Where a drone's detachable wing meets the fuselage, a short wing stub ends in an open aerofoil, and this part closes it and passes the wing's loads into the shell. The aerofoil has a 396 mm chord and is about 50 mm deep at its thickest; the shell round it is 1.2 mm thick. Measured from the leading edge and up from the chord line, a 34 mm tube passes at 102 and 13.3 mm, an 18 mm tube at 309 and 9.2 mm, and a 26 mm round connector at 38 and 7 mm. This part has to hold all three. With both lift motors of a wing at full thrust, the large tube can press with up to 1,900 N; with only one of them running, the small tube presses with up to 350 N. Two go into each aircraft, 80 a year.

All the loads lie in the plane of the aerofoil, so a flat plate does the job. Birch plywood bonds well to the shell and the tubes, and the laser cuts outline and holes in one pass, which fixes the tubes' spacing.

The plate is 6 mm thick. The small tube then presses on it with 350 / (18 × 6) = 3.2 MPa and the large one with 1,900 / (34 × 6) = 9.3 MPa, both within what birch plywood bears on edge. Each hole is 0.2 mm over its tube or connector for the bond line.

The section is only some 23 mm deep at the small tube, so 2 to 3 mm of wood is left above and below it. The bonded shell has to back up those two bridges.

Two more holes, of 28 and 24 mm, lighten the middle. The outline stops 3 mm behind the leading edge and 8 mm ahead of the trailing edge, where the shell closes to a thin, round end.

The part in CadQuery (millimetres):

```python
"""Stub rib."""

import math
import cadquery as cq

HULL_WALL = 1.2
THICK_PLY = 6
GLUE = 0.1
STUB_TRAIL = 1.2  # the stubs' trailing edges are thicker and round
TRAIL_T = 2.2
MAIN_AT = (102, 13.3)
REAR_AT = (309, 9.2)
PLUG_AT = (38, 7)
MAIN_SLEEVE = (34, 0.8)
REAR_SLEEVE = (18, 1)
WING_PLUG_D = 26

# The wing's root section: a NACA four-digit section, chord along X, height along Y
CHORD = 396
THICK = 0.125
CAMBER = 0.04


def point(u, inset=0.0):
    """u runs from the lower trailing edge (-1) round the nose (0) to the upper one (1)."""

    def on(u):
        s, way = u * u, math.copysign(1, u)
        half = 5 * THICK * (0.2969 * abs(u) - 0.126 * s - 0.3516 * s**2 + 0.2843 * s**3 - 0.1036 * s**4)
        mean = CAMBER * ((0.8 * s - s * s) / 0.16 if s < 0.4 else (0.2 + 0.8 * s - s * s) / 0.36)
        return cq.Vector(s * CHORD, (mean + way * half) * CHORD + way * s * TRAIL_T / 2)

    along = (on(u + 1e-4) - on(u - 1e-4)).normalized()
    return on(u) + cq.Vector(along.y, -along.x) * inset


def root_foil(thicker):
    """The root section, grown to fair into the body; it is open at the trailing edge."""
    points = []
    for k in range(-14, 15):
        p = point(k / 14, -thicker)
        blunt = max(p.x / CHORD, 0)**4
        points.append((p.x, p.y + math.copysign(STUB_TRAIL, k) * blunt))
    return points


def stub_rib(t, thicker, wall, aft, holes):
    """A flat piece, cut from sheet; its middle lies at z = 0."""
    foil = root_foil(thicker - wall - GLUE)
    x0, x1 = 3, CHORD - aft
    rib = (
        cq.Workplane("XY")
        .workplane(offset=-t / 2)
        .spline(foil, parameters=list(range(len(foil))))
        .close()
        .extrude(t)
        .intersect(cq.Workplane("XY").box(x1 - x0, 120, 2 * t).translate(((x0 + x1) / 2, 0, 0)))
    )
    for place, d in holes:
        rib = rib.faces(">Z").workplane(origin=(0, 0, 0)).pushPoints([place]).hole(d + 2 * GLUE)
    return rib


result = stub_rib(
    THICK_PLY,
    0.16,
    HULL_WALL,
    8,
    [(MAIN_AT, MAIN_SLEEVE[0]), (REAR_AT, REAR_SLEEVE[0]), (PLUG_AT, WING_PLUG_D), ((165, 15), 28), ((215, 14), 24)],
)
```
